A docking camera looks out of the narrow centre section of a tractor's nose. It needs a support that also holds the section's plastic cover.

Distances are from the steel bulkhead behind it, on the centre line.

- Camera: a 40 mm cube weighing 110 g, with two M4 threads in its top at 145 and 165 mm. Its cable leaves toward the bulkhead.
- Cable grommet in the bulkhead: 38 mm across, its middle 23 mm below the camera's top.
- Cover: two M5 screws from above at 37 and 107 mm, through bosses of 14 mm diameter that stand on the support.
- Room inside the cover: 78 mm wide, 176 mm long.
- Allow for a 100 N push at the free end.
- It is welded to the bulkhead. 80 a year.

Hanging the camera under a tongue keeps its cable below the steel, in a straight line to the grommet, and leaves the top free for the cover's bosses. The tongue's underside is level with the camera's top, 4 mm above the grommet's rim.

It is a strip of S235, 32 mm wide and 173 mm long. The width gives the 14 mm bosses a full seat, and the length just covers the second camera screw.

The root carries the bending. Between its 2 mm corners it has 28 mm of weld edge, so 100 N at the end gives 100 x 173 / 168 mm³ = 103 MPa with 6 mm plate. The same thickness holds the M5 threads without nuts.

Laser cutting makes the outline. Two 4.5 mm clearance holes and two M5 threads are then drilled in a jig.

CAD program (CadQuery, mm):

```python
"""Camera shelf. The bulkhead's face is y = 643, not 0; the camera hangs against the underside, z = -3."""

import cadquery as cq

CLEAR = {3: 3.4, 4: 4.5, 5: 5.5, 6: 6.6, 8: 9, 10: 11, 12: 13}
BODY_END = 643
SHELF_T = 6
COVER_SCREWS = {"upper pod": [(96, 657), (212, 657), (154, 750)], "lower pod": [(62, 680), (62, 840), (136, 842)],
                "upper nose": [(0, 680), (0, 750)], "lower nose": [(-26, 686), (26, 686)]}
CAMERA_Y = 798
SIGNS = (-1, 1)

CAMERA_SCREWS = [(0, CAMERA_Y + s * 10) for s in SIGNS]
x0 = -16
x1 = 16
end = CAMERA_Y + 18
cover = "upper nose"

result = (
    cq.Workplane("XY")
    .center((x0 + x1) / 2, (BODY_END + end) / 2)
    .rect(x1 - x0, end - BODY_END)
    .extrude(SHELF_T / 2, both=True)
    .edges("|Z")
    .fillet(2)
    .cut(cq.Workplane("XY").pushPoints(CAMERA_SCREWS).circle(CLEAR[4] / 2).extrude(SHELF_T, both=True))
    .cut(cq.Workplane("XY").pushPoints(COVER_SCREWS[cover]).circle(5 / 2).extrude(SHELF_T, both=True))
)
```
